Under the nozzle of our waterjet head hangs a body that holds the orifice and the mixing tube. Users take it off at the machine to change the orifice. This part pulls the body up against the nozzle without turning it, as its garnet inlet must keep its direction.

Heights count up from the body's shoulder:
- The body's neck carries an M22x1 thread from 1.5 to 8 mm.
- The nozzle's shank carries a fixed collar, 20.5 mm across, with its upper face at 15. Above it the shank is 15.5 mm thick, and at 20 it widens to 22.
- The part goes onto the shank from below, before the collar.
- The body has spanner flats 28.575 mm apart.

The orifice seals water at 414 MPa on a 5.2 mm circle. All the clamping force must pass through the orifice. Tightening is by hand, to 50 N m. The place is wet. Make 200 a year.

Water lifts the joint with 414 x 21.2 mm² = 8.8 kN. At 50 N m an M22 thread pulls with about 50 / (0.2 x 0.022) = 11.4 kN, so the orifice stays shut. This needs anti-seize paste on the thread and on the collar's upper face each time the nut is tightened. The body and the collar are stainless steel too: dry, they can gall, and the factor of 0.2 can rise to 0.3. The pull is then only 50 / (0.3 x 0.022) = 7.6 kN, and the water lifts the joint.

The nut is turned from cold-drawn 316, which stands the wet and yields at 690 MPa. It hangs on the collar by a 4 mm roof:

- **Roof hole:** 16 mm, which slides over the 15.5 mm shank. The ring left on the collar is 129 mm² and carries 88 MPa.
- **Roof shear:** 11.4 kN / (π x 20.5 x 4) = 44 MPa.
- **Height:** 18.5 mm. This leaves 0.5 mm above the body's shoulder, so the nut never bottoms there and takes load off the orifice. It leaves 1 mm under the wide shank.
- **Thread:** M22x1, 12 mm long, with a 2.5 mm undercut for the tool under the roof.
- **Hexagon:** 28.575 mm, the size of the body's flats, so both spanners are the same.

The model, in FreeCAD:

```python
"""Union nut. Hangs on the collar and draws the abrasive body up without turning it.
Heights here count from the nut's lower end, 0.5 mm above the body's shoulder."""

import math

import FreeCAD as App
import Part
from FreeCAD import Vector

SWIVEL_AF = 28.575
RELIEF_OVER = 0.2
BODY_AF = SWIVEL_AF
UNION_M = 22
UNION_H = 18.5
UNION_ROOF = 4
UNION_BORE = 16
NUT_UNDERCUT = 2.5


def profile(*points):
    """A section in the XZ plane; for a turned piece, (radius, height) points."""
    corners = [Vector(x, 0, z) for x, z in points]
    return Part.Face(Part.makePolygon(corners + corners[:1]))


def hexagon(af, z0, z1):
    """A hexagon with its corners chamfered at both ends."""
    r, c = af / 2, 0.06 * af
    corner = r / math.cos(math.radians(30))
    points = [
        Vector(corner * math.cos(math.radians(a)), corner * math.sin(math.radians(a)), z0)
        for a in range(0, 360, 60)
    ]
    bar = Part.Face(Part.makePolygon(points + points[:1])).extrude(Vector(0, 0, z1 - z0))
    turned = profile(
        (0, z0), (0.97 * r, z0), (1.18 * r, z0 + c), (1.18 * r, z1 - c), (0.97 * r, z1), (0, z1)
    ).revolve(Vector(0, 0, 0), Vector(0, 0, 1), 360)
    return bar.common(turned)


def undercut(z, m, width):
    """The relief at the floor of an inside thread; z is its upper side."""
    return Part.makeCylinder(m / 2 + RELIEF_OVER, width, Vector(0, 0, z - width))


depth = UNION_H - UNION_ROOF
nut = hexagon(BODY_AF, 0, UNION_H)
nut = nut.cut(Part.makeCylinder(UNION_M / 2, depth))  # M22x1
nut = nut.cut(undercut(depth, UNION_M, NUT_UNDERCUT))
nut = nut.cut(Part.makeCylinder(UNION_BORE / 2, UNION_H))

result = nut.removeSplitter()
Part.show(result)
```
